Fifty glass slides, 76 × 25 or 26 × 1 mm, are held by 0.6 bar of suction on this part of a DNA printer's moving deck, and tweezers must be able to lift each one. From the left of two 4 mm deck dowels, 380 mm apart (x right, y back), rows of ten are centred at x 32, 111, 190, 269 and 348, at 26.5 mm pitch about y 0, with seats 23 mm above the deck; the deck has M4 threads at x 0 and 28.5 mm right of each row's centre, at y ±39.75 and ±119.25. Its oval seals, 14 mm wide between cord centres, lie 2 mm right of the rows' centres, with their round ends centred at y -119.25 and 119.25, and a short one at x 15, with its ends centred at y -119.25 and -92.75, serves the first two slides; an M5 valve for each goes into the front face, 13.5 mm up. Strips over the label ends need 2.5 mm pins in line with the screws at y ±134.7, and other stations begin at x -9.

At 26.5 mm pitch, 26 mm slides leave only 0.5 mm between them, too little for a rib and play each time. So each seat takes two, 76.8 × 52.3 mm, with 0.7 mm ribs between pairs. The ribs are 0.6 mm high and stay below the glass's face.

Under each slide a groove of 42 × 3 mm gives 124 mm² × 0.06 N/mm² = 7.4 N of hold. A 2 mm hole leads down to the row's gallery, or to the short one under the first two slides, 8 mm wide and 17 mm deep, milled from below and closed by deck and seal, so no long holes are drilled. A notch 2 mm deep under each label end admits tweezers.

Twelve pockets from below take out about 1.9 kg of moving mass. The screws, sunk below the seats, press the platen on the seals across its whole area. One dowel has a hole and the other a slot.

It is milled from ground 6061-T6 plate, for flat seats, and anodised.

The part in build123d (millimetres):

```python
"""Slide platen. The left dowel is at x 9, y 129.5, and z 0 is the deck's top."""

from functools import cache
from build123d import *

UP = (0, 0, 1)
DOWN = (0, 0, -1)
FRONT = (0, -1, 0)


def grid(us, vs):
    return [(u, v) for u in (us if isinstance(us, (tuple, list)) else [us]) for v in (vs if isinstance(vs, (tuple, list)) else [vs])]


def about(centres, pattern):
    return [(a + u, b + v) for a, b in centres for u, v in pattern]


def row(count, step, middle=0):
    return [middle + step * (k - (count - 1) / 2) for k in range(count)]


clearance = {2.5: 2.9, 3: 3.4, 4: 4.5, 5: 5.5, 6: 6.6}
counterbore = {3: 6.5, 4: 8, 5: 9.5, 6: 11}
dowel_d, dowel_l = 4, 12
slide_size, slide_pitch, row_pitch = (76, 25, 1), 26.5, 79  # microarray slides, 76 +-0.3 x 25 +-0.2
pair_seat_size, end_rib_l, side_rib_l = (76.8, 52.3), 8, 60  # takes two of these, of 3 x 1 inch or of ISO 8037 76 x 26; the ribs lie below the glass's face
notch_size, notch_at, notch_depth = (10, 6), (36, 8.5), 2  # for tweezers, under each label end
platen_x, platen_y, platen_t, rib_h = (1, 397), (-8, 267), 23, 0.6
rows_x, slides_y = row(5, row_pitch, sum(platen_x) / 2), row(10, slide_pitch, sum(platen_y) / 2)
pairs_y = row(len(slides_y) // 2, 2 * slide_pitch, sum(platen_y) / 2)
strip_w = 19
strip_pin_d = 2.5
strips_x = [x + (slide_size[0] - strip_w) / 2 for x in rows_x]
strip_pins_y = (platen_y[0] + 2.8, platen_y[1] - 2.8)
galleries_x, blot_x, blot_slides = [x + 2 for x in rows_x], 24, 2
gallery_w = 8
gallery_h = 17
suction_d, suction_groove, suction_depth, lightening = 2, (42, 3), 0.8, (56, 62)
galleries = [(x, slides_y[0], slides_y[-1]) for x in galleries_x] + [(blot_x, slides_y[0], slides_y[blot_slides - 1])]
screw_rows = slides_y[::3]  # close enough to keep the deck plate flat on the O-rings
platen_screws, platen_sunk, platen_dowels = grid((9, *strips_x), screw_rows), 8.6, grid((9, 389), sum(platen_y) / 2)
valve_h = 13.5


def seats(way, level, points):
    """Places on the face that looks toward way and lies at level; points are in the other two axes."""
    k = [abs(c) for c in way].index(1)
    return [Plane(origin=(*p[:k], level, *p[k:]), x_dir=(0, 1, 0) if k == 0 else (1, 0, 0), z_dir=way).location for p in points]


def turned(*profile):
    """A solid about Z through the corners (diameter, z)."""
    corners = [(0, profile[0][1]), *profile, (0, profile[-1][1])]
    return Solid.revolve(Face(Wire.make_polygon([(d / 2, 0, z) for d, z in corners])), 360, Axis.Z)


def bore(way, level, points, *profile):
    """Holes through the corners (diameter, depth)."""
    tool = turned(*((d, -depth) for d, depth in profile))
    add([at * tool for at in seats(way, level, points)], mode=Mode.SUBTRACT)


def drilled(d, way, level, points, depth):
    bore(way, level, points, (d, 0), (d, depth))


def counterbored(m, way, level, points, depth, sunk=None):
    sunk = sunk or m + 0.4
    bore(way, level, points, (counterbore[m], 0), (counterbore[m], sunk), (clearance[m], sunk), (clearance[m], depth))


def reamed(way, level, points, press=False, through=None, d=dowel_d, depth=dowel_l / 2 + 0.5):
    """Dowel holes: 0.02 tight in one piece, 0.02 free in the other."""
    size, depth = d - 0.02 if press else d + 0.02, through or depth
    bore(way, level, points, (size, 0), (size, depth), *([] if through else [(d - 0.2, depth), (d - 0.2, depth + 0.6)]))


def hole_and_slot(way, level, points, through=None, d=dowel_d, depth=dowel_l / 2 + 0.5):
    """For a pair of dowels: the slot is as close as the hole across the pair's line, and free along it."""
    near, far = (at.position for at in seats(way, level, points))
    reamed(way, level, points[:1], through=through, d=d, depth=depth)
    with BuildSketch(Plane(origin=far, x_dir=far - near, z_dir=way)) as slot:
        SlotCenterToCenter(1.5, d + 0.02)
    extrude(slot.sketch, amount=-(through or depth), mode=Mode.SUBTRACT)


def block(x, y, z, r=0, along=Axis.Z, mode=Mode.ADD):
    """A block between the given limits; its edges along one axis have radius r."""
    solid = Solid.make_box(abs(x[1] - x[0]), abs(y[1] - y[0]), abs(z[1] - z[0]), Plane((min(x), min(y), min(z))))
    add(solid.fillet(r, solid.edges().filter_by(along)) if r else solid, mode=mode)


def ovals(width, runs):
    """An oval of that width round each gallery."""
    return [Pos(x, (first + last) / 2) * SlotCenterToCenter(last - first, width, rotation=90, mode=Mode.PRIVATE).face() for x, first, last in runs]


@cache
def make_slide_platen():
    """Five rows of ten slides in seats for two: each slide has ribs at its ends, a rib or land at its outer side, and a notch for tweezers. A groove under it opens into its row's vacuum gallery, or for the first row's front two slides into a short one."""
    end_rib_w, side_rib_w = row_pitch - pair_seat_size[0], 2 * slide_pitch - pair_seat_size[1]
    suction = grid(galleries_x, slides_y)[blot_slides:] + grid(blot_x, slides_y[:blot_slides])
    with BuildPart() as part:
        block(platen_x, platen_y, (0, platen_t + rib_h), 1.5)
        with BuildSketch():
            with Locations(grid([x + row_pitch / 2 for x in galleries_x[:-1]], [(a + b) / 2 for a, b in zip(screw_rows, screw_rows[1:])])):
                RectangleRounded(*lightening, 9)
            add(ovals(gallery_w, galleries))
        extrude(amount=gallery_h, mode=Mode.SUBTRACT)
        bore(FRONT, platen_y[0], grid([x for x, _, _ in galleries], valve_h), (5, 0), (5, 7), (4.2, 7), (4.2, slides_y[0] - platen_y[0]))
        hole_and_slot(DOWN, 0, platen_dowels)
        reamed(UP, platen_t + rib_h, grid(strips_x, strip_pins_y), press=True, d=strip_pin_d)
        counterbored(4, UP, platen_t + rib_h, platen_screws, platen_t + rib_h, platen_sunk + rib_h)
        drilled(suction_d, UP, platen_t, suction, platen_t - gallery_h)
        with BuildSketch(Plane.XY.offset(platen_t)):
            with Locations((sum(platen_x) / 2, sum(platen_y) / 2)):
                Rectangle(platen_x[1] - platen_x[0], pairs_y[-1] - pairs_y[0] + pair_seat_size[1])
            with Locations(grid(row(len(rows_x) + 1, row_pitch, sum(platen_x) / 2), slides_y)):
                Rectangle(end_rib_w, end_rib_l, mode=Mode.SUBTRACT)
            with Locations(grid(rows_x, [y + slide_pitch for y in pairs_y[:-1]])):
                Rectangle(side_rib_l, side_rib_w, mode=Mode.SUBTRACT)
        extrude(amount=rib_h, mode=Mode.SUBTRACT)
        with BuildSketch(Plane.XY.offset(platen_t)):
            with Locations(grid(rows_x, slides_y)):
                SlotOverall(*suction_groove)
        extrude(amount=-suction_depth, mode=Mode.SUBTRACT)
        with BuildSketch(Plane.XY.offset(platen_t)):
            with Locations(about(grid(rows_x, slides_y), [notch_at])):
                SlotOverall(*notch_size)
        extrude(amount=-notch_depth, mode=Mode.SUBTRACT)
    return part.part


result = make_slide_platen()
```
